A greased model servo needs a plate between motor and gears, 100,000 a year. From the middle of its underside, X along the case, it fits a recess 37.8 × 17.6 mm (R1.5) and 1.7 deep in the middle case, with 1.7 mm screws at (±17.45, ±7.3), under a glass-filled nylon cover with a round seat 17.4 across at X −10 and two posts 10.66 apart at the +X end. At X −10 it holds a 12 × 3 bearing (base Z −1.5, 200 N) and a potentiometer at Z −2.5 with a 4.4 spigot and screws at Y ±6.9 through lugs whose upper faces lie at Z −6.4; at X 0.4 a 6 mm bush (160 N) under a wheel 13.9 across from Z 1.75; at X 8.65 a motor with a 5 mm pilot, M1.6 screws at Y ±5 and a 3.84 pinion up to Z 3.1, topped by a 3.6 mm bush seated at Z 7 within a turning 7.5 mm bore.

The cover holds the upper ends of the same axles, so I mould the plate in PA6-GF30 too: both then shrink and swell alike. A round kerb, 17.36 mm across and 2 high, centres in the cover's seat, and a straight one enters between the posts, each with 0.02 a side.

The floor is 1.5 mm thick within a 1.8 mm rim. The bearing presses into an 11.95 mm pocket, level with the floor, in a 14.6 mm boss that leaves 1.3 of wall.

The upper bush has to stand over the motor pinion, so a turret 6.6 mm across bridges it, with its roof's underside at Z 3.35. It is open toward the wheel. Its roof ends flat, 2.9 mm from the motor axis, so that the wheel can be set down 1.8 short of its place and pushed into mesh.

CAD program (CadQuery, mm):

```python
"""Gear deck. Origin: the middle of its underside."""

import math
import cadquery as cq

CASE_L = 40.2
CASE_W = 20
BOTTOM_H, MIDDLE_H, COVER_H = 5, 17.9, 13.5
SEAM = 0.1  # the top cover's rim stands clear of the middle case, so that its posts clamp the deck
JOINT_Z = BOTTOM_H + MIDDLE_H + SEAM
WALL, SKIN = 1.2, 0.9  # usual and thinnest moulded wall
DRAFT = 0.6
LEAN = math.tan(math.radians(DRAFT))
LEAD_IN = 0.3
ROOM_L, ROOM_W, ROOM_R = CASE_L - 2 * WALL, CASE_W - 2 * WALL, 1.5
SPIGOT_PLAY = 0.15  # a side, of deck and bottom cover in the middle case
SPIGOT_L, SPIGOT_W, SPIGOT_R = ROOM_L - 2 * SPIGOT_PLAY, ROOM_W - 2 * SPIGOT_PLAY, ROOM_R - SPIGOT_PLAY
SCREW_X, SCREW_Y, SCREW_HOLE = 17.45, 7.3, 1.9
STAGES = [(0.3, 10, 45, 1), (0.3, 11, 44, 1.5), (0.3, 11, 44, 2.2), (0.4, 11, 41, 4)]
MODULE, PINION_TEETH, WHEEL_TEETH, FACE = zip(*STAGES)
CENTRES = [m * (p + w) / 2 for m, p, w, _ in STAGES]
SHIFT = 0.4
OUTPUT_X = -10
CENTRE_X = OUTPUT_X + CENTRES[3]
MOTOR_X = CENTRE_X + CENTRES[0]
HAT_ROOF = 1.6
FLANGE_W = 0.5
FLANGE_T = 0.3
FLANGE_SUNK = 0.1
DECK_T, BUSH_D, ARBOR_BUSH_D, BUSH_L, PIN_BORE = 1.5, 6, 3.6, 2.5, 2.02
DECK_BUSH = (BUSH_D, DECK_T - FLANGE_SUNK + FLANGE_T, PIN_BORE)
DECK_SEAT = 1.7
DECK_Z = BOTTOM_H + MIDDLE_H - DECK_SEAT
FLOAT, GAP, END_PLAY = 0.05, 0.2, 0.25  # over each lower thrust face; between pieces that pass; of each axle between deck and cover
PASSING = END_PLAY + GAP
WHEEL_1_Z = DECK_Z + DECK_BUSH[1] + FLOAT
WHEEL_2_Z = WHEEL_1_Z + FACE[0] + PASSING
OUTPUT_Z = WHEEL_2_Z + FACE[1] + PASSING
HAT_TOP = OUTPUT_Z + FACE[3]
PINION_2_Z = HAT_TOP - HAT_ROOF - GAP  # the second gear's lower thrust face, just under the roof of its wheel, a hat that turns round the turret
TURRET_BUSH_Z = PINION_2_Z - FLOAT
MOTOR_PINION_L = 2
MOTOR_PINION_Z = WHEEL_2_Z - 2 * FLOAT - MOTOR_PINION_L
BEARING_D = 12
BEARING_W = 3
OUTER_RING_BORE = 10.2
RING_RELIEF = 0.1
BEARING_SEAT_D = BEARING_D - 0.05
LOWER_BEARING_Z = DECK_Z + DECK_T - BEARING_W
POST_R, PILOT_D = 2.1, 1.45  # screw posts
POCKET_BOSS_D = 14.6
GEAR_ROOM_D = 17.4
WALL_RIB_X = -5.2
RIM_W = 1.2
KERB_H, KERB_PLAY = 2, 0.02  # a round kerb centres the top cover on the output axis and a straight one clocks it; play a side
TURRET_D, TURRET_BORE, TURRET_LEG, TURRET_ROOF = 6.6, 4.3, 0.95, 2.9  # bridges the motor pinion
KERB_OPEN = 54  # degrees each side of the first wheel
SLIDE_IN = 1.8  # the first gear is set down so far from its place and pushed under the turret's roof
SENSOR_Z, SENSOR_SCREW_Y, SENSOR_BOSS_D = LOWER_BEARING_Z - SKIN - RING_RELIEF, 6.9, 3.4
MOTOR_PILOT_D = 5
MOTOR_PILOT_H = 0.7
MOTOR_SCREW_HOLE = 1.8
MOTOR_SCREW_Y = 5
SENSOR_H = 4.5
SENSOR_LUG_T = 0.6
SENSOR_BUSH_D = 4.4


def discs(d, z, height, places):
    """Round pieces that start at height z."""
    return cq.Workplane("XY", origin=(0, 0, z)).pushPoints(places).circle(d / 2).extrude(height)


def corner_pads(radius, height):
    """A pad round each case screw, of that radius toward the inside and reaching the outside of the case."""
    length, width = CASE_L / 2 - SCREW_X + radius, CASE_W / 2 - SCREW_Y + radius
    return (
        cq.Workplane("XY")
        .rarray(2 * (SCREW_X - radius) + length, 2 * (SCREW_Y - radius) + width, 2, 2)
        .rect(length, width)
        .extrude(height)
        .edges("|Z")
        .edges(cq.selectors.BoxSelector((-SCREW_X, -SCREW_Y, 0), (SCREW_X, SCREW_Y, height)))
        .fillet(radius)
    )


def turned(x, *points, angle=360):
    """A round piece on the upright axis at x, from its (radius, z) outline."""
    return cq.Workplane("XZ", origin=(x, 0, 0)).polyline(points).close().revolve(angle, (0, 0), (0, 1))


def tip_d(module, teeth, shift):
    return module * (teeth + 2 + 2 * shift)


def deck_window(height):
    """The opening under the turret's roof, through which the first wheel reaches the motor pinion."""
    bore_r, side = TURRET_BORE / 2, TURRET_D / 2 + GAP
    neck = math.sqrt(bore_r**2 - TURRET_LEG**2)
    return (
        cq.Workplane("XY", origin=(MOTOR_X, 0, 0))
        .moveTo(-TURRET_ROOF - GAP, -side)
        .lineTo(-TURRET_LEG, -side)
        .lineTo(-TURRET_LEG, -neck)
        .threePointArc((bore_r, 0), (-TURRET_LEG, neck))
        .lineTo(-TURRET_LEG, side)
        .lineTo(-TURRET_ROOF - GAP, side)
        .close()
        .extrude(height, taper=DRAFT)
    )


TURRET_UNDERSIDE = MOTOR_PINION_Z + MOTOR_PINION_L + END_PLAY - DECK_Z

shaft, centre, motor = [(OUTPUT_X, 0)], [(CENTRE_X, 0)], [(MOTOR_X, 0)]
rim, turret_top = JOINT_Z - DECK_Z, TURRET_BUSH_Z - FLANGE_T - DECK_Z
seat, sensor = LOWER_BEARING_Z - DECK_Z, SENSOR_Z - DECK_Z
sensor_screws, boss_foot = [(OUTPUT_X, side * SENSOR_SCREW_Y) for side in (-1, 1)], sensor - SENSOR_H + SENSOR_LUG_T
kerb_r, between_posts = GEAR_ROOM_D / 2 - KERB_PLAY, 2 * (SCREW_Y - POST_R + (COVER_H - WALL) * LEAN - KERB_PLAY)

deck = (
    cq.Workplane("XY")
    .box(SPIGOT_L, SPIGOT_W, rim, centered=(True, True, False))
    .edges("|Z")
    .fillet(SPIGOT_R)
    .faces("<Z")
    .edges()
    .chamfer(SPIGOT_PLAY)
)

# The floor lies sunk within a rim, on which the top cover's posts and ribs bear
floor_x = WALL_RIB_X + WALL / 2
floor = (
    cq.Workplane("XY", origin=(floor_x, 0, DECK_T))
    .box(SPIGOT_L / 2 - RIM_W - floor_x, SPIGOT_W - 2 * RIM_W, rim - DECK_T, centered=(False, True, False))
    .cut(corner_pads(POST_R, rim))
    .union(discs(2 * (kerb_r - RIM_W), DECK_T, rim - DECK_T, shaft))
    .union(discs(tip_d(MODULE[0], WHEEL_TEETH[0], -SHIFT) + 2 * GAP, DECK_T, rim - DECK_T, [(CENTRE_X - SLIDE_IN, 0)]))
)
deck = deck.cut(floor)

# The corners are notched round the case screws
deck = deck.cut(corner_pads(SCREW_HOLE / 2, rim))

# The round kerb, open toward the first wheel, and the straight one, which enters between two posts
kerb = (
    turned(
        OUTPUT_X,
        (kerb_r - RIM_W, rim),
        (kerb_r, rim),
        (kerb_r - KERB_H * LEAN, rim + KERB_H - LEAD_IN),
        (kerb_r - LEAD_IN, rim + KERB_H),
        (kerb_r - RIM_W + KERB_H * LEAN, rim + KERB_H),
        angle=360 - 2 * KERB_OPEN,
    )
    .rotate((OUTPUT_X, 0, 0), (OUTPUT_X, 0, 1), KERB_OPEN)
    .intersect(cq.Workplane("XY").box(SPIGOT_L, SPIGOT_W, CASE_L))
)
key_foot, key_top = between_posts / 2, between_posts / 2 - KERB_H * LEAN
key = (
    cq.Workplane("YZ", origin=(SPIGOT_L / 2 - RIM_W, 0, rim))
    .polyline([(-key_foot, 0), (key_foot, 0), (key_top, KERB_H), (-key_top, KERB_H)])
    .close()
    .extrude(RIM_W)
    .edges("|X and >Z")
    .chamfer(LEAD_IN)
)
deck = deck.union(kerb).union(key)

# Pocket of the lower bearing, with the sensor's seat and screw bosses under it
deck = deck.union(
    turned(OUTPUT_X, (0, 0), (POCKET_BOSS_D / 2, 0), (POCKET_BOSS_D / 2 + sensor * LEAN, sensor), (0, sensor))
)
sensor_boss = turned(
    OUTPUT_X,
    (0, SPIGOT_PLAY),
    (SENSOR_BOSS_D / 2, SPIGOT_PLAY),
    (SENSOR_BOSS_D / 2 - (SPIGOT_PLAY - boss_foot) * LEAN, boss_foot),
    (0, boss_foot),
)
for side in (-1, 1):
    deck = deck.union(sensor_boss.translate((0, side * SENSOR_SCREW_Y, 0)))
deck = deck.cut(discs(PILOT_D, boss_foot, sensor - boss_foot, sensor_screws))
sensor_seat = SENSOR_BUSH_D / 2 + KERB_PLAY
pocket = turned(
    OUTPUT_X,
    (0, DECK_T),
    (BEARING_D / 2 + GAP / 2, DECK_T),
    (BEARING_SEAT_D / 2, DECK_T - LEAD_IN),
    (BEARING_SEAT_D / 2, seat),
    (OUTER_RING_BORE / 2, seat),
    (OUTER_RING_BORE / 2, seat - RING_RELIEF),
    (sensor_seat, seat - RING_RELIEF),
    (sensor_seat, sensor + GAP),
    (sensor_seat + GAP, sensor),
    (0, sensor),
)
deck = deck.cut(pocket)

# Turret over the motor pinion, with the seat of the second gear's lower bush
turret_side = math.sqrt((TURRET_D / 2) ** 2 - TURRET_ROOF**2)
turret = (
    cq.Workplane("XY", origin=(MOTOR_X, 0, DECK_T))
    .moveTo(-TURRET_ROOF, -turret_side)
    .threePointArc((TURRET_D / 2, 0), (-TURRET_ROOF, turret_side))
    .close()
    .extrude(turret_top - DECK_T, taper=DRAFT)
)
deck = (
    deck.union(turret)
    .cut(deck_window(TURRET_UNDERSIDE))
    .cut(discs(ARBOR_BUSH_D, turret_top, FLANGE_T - BUSH_L - GAP, motor))
)

# The motor's pilot and its two screws
pilot_r, pilot_top = MOTOR_PILOT_D / 2 + KERB_PLAY, MOTOR_PILOT_H + 2 * FLOAT
deck = deck.cut(
    turned(MOTOR_X, (0, 0), (pilot_r + GAP, 0), (pilot_r, GAP), (pilot_r, pilot_top), (0, pilot_top))
).cut(discs(MOTOR_SCREW_HOLE, 0, DECK_T, [(MOTOR_X, side * MOTOR_SCREW_Y) for side in (-1, 1)]))

# Seat of the centre pin's bush
deck = deck.cut(discs(BUSH_D, 0, DECK_T, centre)).cut(
    discs(BUSH_D + 2 * FLANGE_W + GAP, DECK_T, -FLANGE_SUNK, centre)
)

result = deck
```
